Between a 30 kW motor and a bulkhead, a 105 mm jaw coupling turns at 1,750 rpm. Keep hands and clothing off it from above and from both sides.

Distances run aft from the bulkhead's rear face, and heights from the shaft's axis.
- Motor face at 235. The motor widens to 326 mm diameter 50 mm behind its face, and to 340 mm at 72 mm.
- Two side plates, outer faces 350 mm apart, upper edges 40 mm below the axis. At that height they run from the bulkhead to 203 mm.
- Motor bed from 218 mm aft, 350 mm wide, its top 180 mm below the axis.
- Each side plate has M8 threads at 43 and 168, 75 mm below the axis.
- A mechanic must be able to lift it off without moving the motor.
- Weather and splashes of sludge; no load but a person leaning on it.

Twelve a year are needed.

A hood that drops over the side plates closes the top and both sides in one piece, and lifts straight off after four screws. It is laser-cut from 2 mm S235 and rolled to a half circle of 175 mm inside radius, the half width over the side plates. Straight legs run 110 mm below the axis, past the screws, and deeper aft of the side plates.

The length of 290 mm starts 5 mm from the bulkhead and reaches 60 mm over the motor's nose. There the gap to the 326 mm barrel is 12 mm from the axis upward; below it the gap widens into an open corner on each side, 55 mm wide at 110 mm below the axis. The nearest coupling surface is 122 mm inside the sheet.

Aft of the side plates, legs of 110 mm would stop 70 mm above the motor bed, and a hand could reach in there to the turning shaft and coupling. So over their aft 110 mm the legs run down to 175 mm below the axis, 5 mm above the bed, and overlap the side plates by 18 mm.

The hood can't close the corners under the motor's nose, because it has to lift past the motor. The motor bed's designer is asked for a flat 2 mm steel plate, welded across the bed 280 mm aft. It is 346 mm wide, which leaves 2 mm to each leg, rises 140 mm to 40 mm below the axis, and is cut out to 168 mm radius round the nose. The guard must not be used until the bed has this plate: without it a hand can still reach forward through the corners.

The screw holes are 10 mm for M8, which takes up the scatter of a rolled sheet. The blank is about 773 × 290 mm, and 903 mm across over its aft 110 mm, so the guard weighs 3.7 kg and one person can handle it. Paint covers it after rolling.

The part in CadQuery (millimetres):

```python
"""Coupling guard.

x runs across, y up from the shaft's axis, z forward from the guard's aft end.
MOTOR_U, GUARD_U and GUARD_SCREWS count forward from the bulkhead's front face, 12 mm ahead of its rear face.
"""

import cadquery as cq

M8_HOLE = 9
CHEEK_X = 175
MOTOR_U = -247
GUARD_T, GUARD_U, GUARD_L, GUARD_LEG, GUARD_V, GUARD_SCREWS = 2, MOTOR_U - 60, 290, 110, -75, (-55, -180)
AFT_LEG, AFT_LEG_L = 175, 110  # aft of the side plates the legs reach down to the motor bed

r = CHEEK_X + GUARD_T
guard = (
    cq.Workplane("XY")
    .moveTo(r, -GUARD_LEG)
    .lineTo(r, 0)
    .threePointArc((0, r), (-r, 0))
    .lineTo(-r, -GUARD_LEG)
    .lineTo(-CHEEK_X, -GUARD_LEG)
    .lineTo(-CHEEK_X, 0)
    .threePointArc((0, CHEEK_X), (CHEEK_X, 0))
    .lineTo(CHEEK_X, -GUARD_LEG)
    .close()
    .extrude(GUARD_L)
)

aft_legs = (
    cq.Workplane("XY")
    .pushPoints([(side * (CHEEK_X + GUARD_T / 2), -(GUARD_LEG + AFT_LEG) / 2) for side in (-1, 1)])
    .rect(GUARD_T, AFT_LEG - GUARD_LEG)
    .extrude(AFT_LEG_L)
)

screw_holes = (
    cq.Workplane("YZ")
    .pushPoints([(GUARD_V, u - GUARD_U) for u in GUARD_SCREWS])
    .circle(M8_HOLE / 2 + 0.5)
    .extrude(1.5 * CHEEK_X, both=True)
)

result = guard.union(aft_legs).cut(screw_holes)
```
